Design the piece that turns a hand lever's pull into a push on a pump piston. Datum: the pivot axis, a 7.96 mm pin; dimensions in mm.

The piston moves vertically, 18 behind the pivot. Its flat tail, Ø12 and 8 long under a Ø21.7 skirt, rests 2.3 below the pivot and must rise 21 for about 60° of lever swing. A spring keeps it pressed down. The cylinder's mouth, Ø23.2 narrowing to a Ø22 bore, is 13.5 above the pivot, so your part follows the tail 5.2 into it.

The lever's rod is Ø9. Its axis passes through the pivot and points forward, 12° above horizontal at rest. The rod's end lies 18 from the pivot, with 3 mm cross holes, parallel to the pivot, 5 and 13 from that end. A fixed stop meets your part at rest, 8 above the rod's axis and 9 to 13 in front of the pivot.

Lugs leave 16.7 of width at the pivot. Worst load: 34 N·m from the rod, 2.1 kN at the piston. 10,000 a year.

The stop's 8 mm offset and the 16.7 mm gap both point to 16 mm square bar, used as it comes. Only the nose is milled, in one outline; the rest is drilled. The steel is C45, zinc-plated, with the nose hardened because it slides on the piston at every stroke.

The nose has a 5 mm radius, centred 21.2 mm from the pivot. It swings from 7.3 mm below the pivot to 13.7 mm above, which gives the 21 mm rise, and its contact stays within 3.2 mm of the piston's axis. A throat behind the nose clears the piston's tail. The neck left there is 7.7 mm thick and sees about 80 MPa at the worst load.

The other end has a socket 9.1 mm wide and 22.5 mm deep, with a countersunk mouth 40 mm from the pivot. The pin holes cross at mid-height, where bending stress is lowest.

CAD program (build123d, mm):

```python
"""Lever block. The pivot's axis is X; Z points out along the rod, and Y to the block's underside at rest."""

from math import radians, tan
from build123d import *

BLOCK = 16
BLOCK_TOP = 40
NOSE_R, NOSE_ARM, THROAT_ANGLE, THROAT_L, THROAT_R, HEEL = 5, 21, 18, 10, 5.5, 4
NOSE_Y = BLOCK / 2 - NOSE_R
PIVOT = 8
ROD_HOLE = 9.1
ROD_SOCKET = 22.5
ROD_CSK = 11
ROD_PIN, ROD_PINS = 3, (23, 31)  # ISO 8752: 3.4 across when free, drawn as fitted
BELOW = (Align.CENTER, Align.CENTER, Align.MAX)


def slope(angle):
    return tan(radians(angle))


def point(d, to=0):
    """Length of a 118 degree drill point between two diameters."""
    return (d - to) / 2 / slope(59)


def turned(*outline):
    """A solid of revolution about Z from (radius, z) corners."""
    with BuildPart() as solid:
        with BuildSketch(Plane.XZ):
            with BuildLine():
                Polyline(*outline, close=True)
            make_face()
        revolve(axis=Axis.Z)
    return solid.part


def drilled(d, depth, flat=False):
    """The room that a drill leaves below z = 0."""
    return turned((0, 1), (d / 2, 1), (d / 2, -depth), (0, -depth - (0 if flat else point(d))))


def block_outline():
    """The lever block from the side; the throat behind its nose clears the piston's tail."""
    half = BLOCK / 2
    with BuildSketch() as outline:
        with BuildLine():
            nose = CenterArc((NOSE_Y, -NOSE_ARM), NOSE_R, 0, -180 - THROAT_ANGLE)
            throat = PolarLine(nose @ 1, THROAT_L, 90 - THROAT_ANGLE)
            Polyline(throat @ 1, (-half, -HEEL), (-half, BLOCK_TOP), (half, BLOCK_TOP), nose @ 0)
        make_face()
        fillet(outline.vertices().sort_by_distance(throat @ 1)[0], THROAT_R)
    return outline.sketch


with BuildPart() as block:
    with BuildSketch(Plane.YZ):
        add(block_outline())
        Circle(PIVOT / 2, mode=Mode.SUBTRACT)
        with Locations(*[(0, z) for z in ROD_PINS]):
            Circle(ROD_PIN / 2, mode=Mode.SUBTRACT)
    extrude(amount=BLOCK / 2, both=True)
    with Locations((0, 0, BLOCK_TOP)):
        add(drilled(ROD_HOLE, ROD_SOCKET), mode=Mode.SUBTRACT)
        Cone(0, ROD_CSK / 2, ROD_CSK / 2, align=BELOW, mode=Mode.SUBTRACT)

result = block.part
```
